This is the turning core of an eight-station indexer: a cam pushes its rollers round and it carries the dial's flange. Datum: dial axis, bed at z 0.

- Roller studs: eight, radial at z 80, first at 22.5°. Their Ø15 shanks reach from radius 57 in to 40, under Ø28 washers. Each has a flat on top at radius 51.5.
- Cam: comes within radius 61.
- Lower bearing: outer ring Ø100 × 16, top at z 56, round a fixed Ø70 post.
- Flange: seats at z 150; Ø90 bore, Ø8 dowels on Ø132 at 0° and 180°, and M8 threads at 45°, 90°, 135° and opposite.
- It is lowered through a Ø168 throat.

The dial takes 150 N·m and 7 kN downward, one roller 2.25 kN sideways at radius 66.6. Stops must hold ±0.05 mm at 250 mm radius. Oil stands at z 80 and must reach the bearing. 600 a year.

Accuracy rules this part. An error of 0.05 mm at 250 mm radius is only 0.05 × 66.6 / 250 = 0.013 mm at the rollers. So I turn it in one piece from quenched and tempered 42CrMo4, then cut all stud holes and dowel slots in one set-up.

The body is Ø118, 2 mm clear of the cam. Ø32 spot faces seat the washers. M6 set screws come down onto the studs' flats, and 8 mm holes in the collar let the key through.

Above the body a Ø90 neck leaves room for those keys and for the flange's screws. Its wall is 8 mm round a 74 mm bore. Under 150 N·m it twists by about 0.005 mm at 250 mm radius.

A short spigot centres the flange. The dowels sit in radial slots, so they set its angle without fighting the spigot. Two 6 mm holes at z 64 let oil in over the bearing, and two in the neck let air out.

CAD program (OpenSCAD, mm):

```openscad
// Turret. Its zero is on the dial axis at the studs' height, 80 above the bed; the heights named below are from the bed.

$fn = 96;

eps = 0.01;

SLIP = 0.03;  // under size: pilot or sliding seat
N7 = 0.025;  // under size: bore that grips a bearing's outer ring
CLEAR_M8 = 9;  // ISO 273
DOWEL = [8, 20];
DOWEL_SLOT = [10, DOWEL[0]];  // long, and wide H7: it holds a dowel across its length only
TABLE_BEARING = [70, 100, 20];  // ISO 355 32914
SHAFT_HEIGHT = 80;
STOPS = 8;
LOWER_CONE_Z = 36;
LOWER_CUP_Z = LOWER_CONE_Z + TABLE_BEARING[2];
TURRET_D = 118;
TURRET_BORE = 74;
TURRET_NECK = 90;
TURRET_BOTTOM = 38;
SPIDER_TOP = 98;
TURRET_RECESS = [91, 3];
COLLAR_D = 150;
COLLAR_BOTTOM = 138;
COLLAR_TOP = 150;
COLLAR_CIRCLE = 132;
COLLAR_SCREWS = [45, 90, 135, 225, 270, 315];
COLLAR_DOWELS = [0, 180];
TURRET_TOP = 155;
NECK_FILLET = 2.5;
SPOT_FACE = 32;
KEY_HOLE = 8;
// oil enters the turret over the lower bearing, and air leaves by its neck
OIL_HOLE_D = 6;
OIL_HOLE_Z = 64;
VENT_HOLE_Z = 118;
STUD_SEAT = 57;
STUD_D = 15;
STUD_SHANK = 18;
STUD_LOCK = 51.5;

// Evenly spaced angles that straddle the x axis.
function between(count) = [for (k = [0 : count - 1]) 360 * (k + 0.5) / count];

function unit(v) = v / norm(v);

// Points that replace a square corner p, between its neighbours, by a chamfer or, if size is negative, a radius.
function eased(before, p, after, size) =
    let (u = unit(before - p), v = unit(after - p), s = abs(size), steps = size > 0 ? 1 : 16)
    [for (k = [0 : steps]) let (a = 90 * k / steps) p + s * ((1 - sin(a)) * u + (1 - cos(a)) * v)];

// Places on a hole circle.
module on_circle(d, angles, z = 0) {
    for (a = angles)
        rotate([0, 0, a]) translate([d / 2, 0, z]) children();
}

// Places that look outward from the z axis.
module radial(r, angles, z) {
    for (a = angles)
        rotate([0, 0, a]) translate([r, 0, z]) rotate([0, 90, 0]) children();
}

// Outline of a turned piece: [diameter, station], with a third size for a chamfer or, if negative, a radius.
module half_section(corners, zero = 0) {
    n = len(corners);
    p = [for (c = corners) [c[0] / 2, c[1] - zero]];
    polygon([
        for (i = [0 : n - 1])
            each len(corners[i]) == 3
                ? eased(p[(i + n - 1) % n], p[i], p[(i + 1) % n], corners[i][2])
                : [p[i]]
    ]);
}

// Goes down from its place and breaks through at both ends.
module drill(d, depth) {
    translate([0, 0, -depth - eps]) cylinder(d = d, h = depth + 2 * eps);
}

// Lies along the x of its place.
module dowel_slot(depth) {
    x = (DOWEL_SLOT[0] - DOWEL_SLOT[1]) / 2;
    hull()
        for (side = [-1, 1])
            translate([side * x, 0, 0]) drill(DOWEL_SLOT[1], depth);
}

cup_seat = TABLE_BEARING[1] - N7;
top = COLLAR_TOP - SHAFT_HEIGHT;
collar = COLLAR_TOP - COLLAR_BOTTOM;
recess = TURRET_RECESS[0];
recess_top = LOWER_CUP_Z + TURRET_RECESS[1];
oil_depth = (TURRET_D - TURRET_BORE) / 2 + 1;

difference() {
    rotate_extrude($fn = 192)
        half_section([
            [cup_seat, TURRET_BOTTOM, 1],
            [TURRET_D, TURRET_BOTTOM, 1],
            [TURRET_D, SPIDER_TOP],
            [TURRET_NECK, SPIDER_TOP, -NECK_FILLET],
            [TURRET_NECK, COLLAR_BOTTOM, -NECK_FILLET],
            [COLLAR_D, COLLAR_BOTTOM],
            [COLLAR_D, COLLAR_TOP, 1],
            [TURRET_NECK - SLIP, COLLAR_TOP],
            [TURRET_NECK - SLIP, TURRET_TOP, 1],
            [TURRET_BORE, TURRET_TOP, 1],
            [TURRET_BORE, recess_top],
            [recess, recess_top],
            [recess, LOWER_CUP_Z],
            [cup_seat, LOWER_CUP_Z]
        ], zero = SHAFT_HEIGHT);

    radial(STUD_SEAT, between(STOPS), 0) {
        cylinder(d = SPOT_FACE, h = TURRET_D / 2 + 1 - STUD_SEAT);
        drill(STUD_D, STUD_SHANK + 4);  // H7
    }

    radial(TURRET_D / 2, [0, 180], OIL_HOLE_Z - SHAFT_HEIGHT) drill(OIL_HOLE_D, oil_depth);
    radial(TURRET_NECK / 2, [0, 180], VENT_HOLE_Z - SHAFT_HEIGHT) drill(OIL_HOLE_D, oil_depth);

    // M6 set screws
    on_circle(2 * STUD_LOCK, between(STOPS), SPIDER_TOP - SHAFT_HEIGHT)
        drill(6, SPIDER_TOP - SHAFT_HEIGHT);

    // way in for their tap and key
    on_circle(2 * STUD_LOCK, between(STOPS), top) drill(KEY_HOLE, collar);

    on_circle(COLLAR_CIRCLE, COLLAR_SCREWS, top) drill(CLEAR_M8, collar);

    // radial: the spigot centres the flange, the dowels only set its angle
    on_circle(COLLAR_CIRCLE, COLLAR_DOWELS, top) dowel_slot(collar);
}
```
